The motor leads of a folding drone arm cross the hinge in a corrugated nylon conduit. When the arm folds, the conduit slides at its outer end, so its inner end must be held inside the fixed tube.

- Conduit: 18.5 mm outside diameter, in the middle of the tube.
- Tube: aluminium, 36 mm bore.
- Measured from the tube's open end, screw tips of 5 mm diameter stand 0.5 mm into the bore at 16 and 46 mm.
- The conduit is pushed and pulled gently each time the arm moves, and shakes in flight.
- Water and crop chemicals can get in.
- It goes in by hand, before the screws.
- Number: 1,200 a year.

A ring that fills the space between conduit and tube can hold by squeeze alone, so it needs no screw or glue. I cut it from 10 mm EPDM sheet by water jet, as a laser chars and tapers the edge of rubber this thick. EPDM stands water and stays soft, and a flat ring needs no mould. Oils and solvents in some crop sprays swell and weaken it.

The bore is 18.0 mm, half a millimetre under the conduit, so the rubber presses into the corrugations. The outside is 36.4 mm, 0.4 over the tube's bore. That is tight enough to stay put and still goes in by hand.

The ring sits 26 to 36 mm from the tube's end, midway between the two rows of screws, with 7.5 mm free on either side. The holding force comes from friction, so I would pull-test the first ones, some of them after a week's soak in such a spray.

CAD program (FreeCAD, mm):

```python
"""Conduit anchor. A rubber ring in the fixed tube that holds the conduit's inner end. The tube's open end is at z = -24, and z points out of it."""

import FreeCAD as App
import Part
from FreeCAD import Vector

TUBE_D = 40
STUB_WALL = 2
CONDUIT_D = 18.5
ANCHOR_Z = (-60, -50)

base = Vector(0, 0, ANCHOR_Z[0])
height = ANCHOR_Z[1] - ANCHOR_Z[0]

outer = Part.makeCylinder(TUBE_D / 2 - STUB_WALL + 0.2, height, base)
bore = Part.makeCylinder(CONDUIT_D / 2 - 0.25, height, base)

result = outer.cut(bore)
Part.show(result)
```
